- Ends the forearm tube of a robot arm and joins it to the first wrist's housing.
- Datum: the mouth of the housing's socket. The socket is 65 mm in diameter and 9 mm deep, with six radial M3 screws, 60° apart, at half its depth.
- The forearm tube is 74 mm outside and 68 mm inside, as drawn. It starts 3 mm from the datum, and its end has a notch 4 mm wide and 6 mm deep.
- The notch must set the wrist's axis parallel to the elbow's. Seen along the tube, it stands midway between two of the socket's screws.
- Load: about 30 N m in bending or twist, reversing.
- Six thin cables run through the middle.
- A rubber band, 77 mm across, covers the socket's screws; the joint should look continuous.
- 40 a year.

The two neighbours have different bores, 65 and 68 mm, so the collar is a stepped ring, turned from aluminium tube.

- **Spigot.** At 64.92 mm it slides into the socket. Its wall of about 5.5 mm gives the six M3 threads their length; 30 N m of twist puts about 150 N on each screw. In bending the farthest screw takes up to about 300 N, or 70 N/mm² of shear in its core, which an M3 bears.
- **Flange.** It is 76 mm across, close to the band's 77 mm, and 2.5 mm thick. It stops the tube 3 mm from the mouth and leaves a 0.5 mm gap at the housing.
- **Plug.** It enters the tube by 20 mm. Drawn tube varies in bore, so the plug is 67.6 mm and adhesive fills the 0.2 mm all round. At 30 N m of twist the bond bears about 0.2 N/mm².
- **Clocking.** A reamed 4 mm hole in the plug takes a pin that stands in the tube's notch. One jig places it with the threads, so the axes come out parallel while the adhesive sets.
- **Bore.** At least 54 mm stays open for the cables.

The model, in CadQuery:

```python
"""Wrist collar."""

import cadquery as cq

GAP = 0.5  # between the socket's mouth and the collar's flange
TUBE_BOND = 0.4
d = 76
play, spigot, spigot_l, spigot_bore = 0.08, 65, 9, 54
radial_m, radial_at = 3, range(30, 360, 60)
FORE_TUBE = 74
TUBE_WALL = 3
TUBE_LAP = 20
CLOCK_PIN = (4, 8)
NOTCH_L = 6
END_COLLAR_L = 3

WRIST_PLUG = FORE_TUBE - 2 * TUBE_WALL - TUBE_BOND

spigot_r = (spigot - play) / 2
flange_r = d / 2
plug_r = WRIST_PLUG / 2
plug_top = END_COLLAR_L + TUBE_LAP

collar = (
    cq.Workplane("XZ")
    .polyline([
        (spigot_bore / 2, -spigot_l),
        (spigot_r - 0.6, -spigot_l),
        (spigot_r, -spigot_l + 0.6),
        (spigot_r, GAP),
        (flange_r - 0.4, GAP),
        (flange_r, GAP + 0.4),
        (flange_r, END_COLLAR_L - 0.4),
        (flange_r - 0.4, END_COLLAR_L),
        (plug_r, END_COLLAR_L),
        (plug_r, plug_top - 0.6),
        (plug_r - 0.6, plug_top),
        (plug_r - 3, plug_top),
        (plug_r - 3, 3),
        (spigot_bore / 2, 0),
    ])
    .close()
    .revolve(360, (0, 0, 0), (0, 1, 0))
)

# The screws round the spigot
thread = (
    cq.Workplane("YZ", origin=(0, 0, -spigot_l / 2))
    .circle(radial_m / 2)
    .extrude(spigot / 2 + 0.5)
)
for angle in radial_at:
    collar = collar.cut(thread.rotate((0, 0, 0), (0, 0, 1), angle))

# The clock pin's hole, on the -x side of the plug
pin_hole = (
    cq.Workplane("YZ", origin=(0, 0, END_COLLAR_L + NOTCH_L / 2))
    .circle(CLOCK_PIN[0] / 2)
    .extrude(-(plug_r + 0.5))
)
collar = collar.cut(pin_hole)

result = collar
```
